Inside a microscope's focus knob, small gears turn on two pins while a thin shaft runs through the middle. Design the plate that covers them and supports all three at their outer end.

Take its seat as z = 0, with z outward, on the knob's axis. It rests on three plastic lugs at 18 mm radius, at −85, 85 and 180 degrees, and M2.5 screws go through there. The pins are 3 mm unhardened steel dowels at 12.5 mm radius, at ±30 degrees, and end at z = 1. The 3 mm steel shaft turns on the axis, by hand only. A nylon washer of 7 mm diameter rubs on the outer face around it. The gears reach 22.35 mm from the axis and end 0.1 mm below the seat. The knob's bore around the plate is 47.6 mm.

Any pin or the shaft may push sideways with 15 N. The knob on the other side has the shaft but no gears or pins, and gets the same plate: 40,000 a year.

The plate is a cover and a bearing at once. Brass runs well against a steel shaft, so no bush is needed, and a flat disc is quickest stamped.

It is 1.5 mm thick and 45 mm across: just enough to cover the gears, with 1.3 mm left to the knob's bore. At 15 N the shaft presses on 3 x 1.5 mm, or 3.3 MPa, which is low for slow turning by hand.

Punched holes are neither round nor exact enough for gear centres. The three bearing holes are therefore punched at 2.6 mm, then drilled and reamed to 3.03 mm. That lets the shaft turn and slips over the dowels. The three screw holes stay as punched, at 2.9 mm, so that pins and shaft, not the screws, locate the plate.

Tumbling takes off the burrs, which matters with gears only 0.1 mm away.

The part in OpenSCAD (millimetres):

```openscad
// Gear plate. Covers the gears, steadies their pins and carries the fine shaft

$fn = 96;

PLATE_T = 1.5;
PLATE_R = 22.5;
MODULE = 0.5;
SMALL_TEETH = 12;
LARGE_TEETH = 38;
GEAR_CENTRES = MODULE * (SMALL_TEETH + LARGE_TEETH) / 2;
GEAR_ANGLE = -30;
GEAR_PINS = [for (a = [GEAR_ANGLE, -GEAR_ANGLE]) polar(GEAR_CENTRES, a)];  // for three gears: the middle one has the second pin to itself, the others share the first
POSTS = [for (a = [-85, 85, 180]) polar(18, a)];
POST_HOLE_R = 1.45;
FINE_BORE = 3.03;
PLATE_HOLES = concat([[0, 0]], GEAR_PINS);

function polar(radius, angle) = [radius * cos(angle), radius * sin(angle)];

module plate() {
    linear_extrude(PLATE_T)
        difference() {
            circle(PLATE_R);
            for (p = PLATE_HOLES)
                translate(p) circle(d = FINE_BORE);
            for (p = POSTS)
                translate(p) circle(POST_HOLE_R);
        }
}

plate();
```
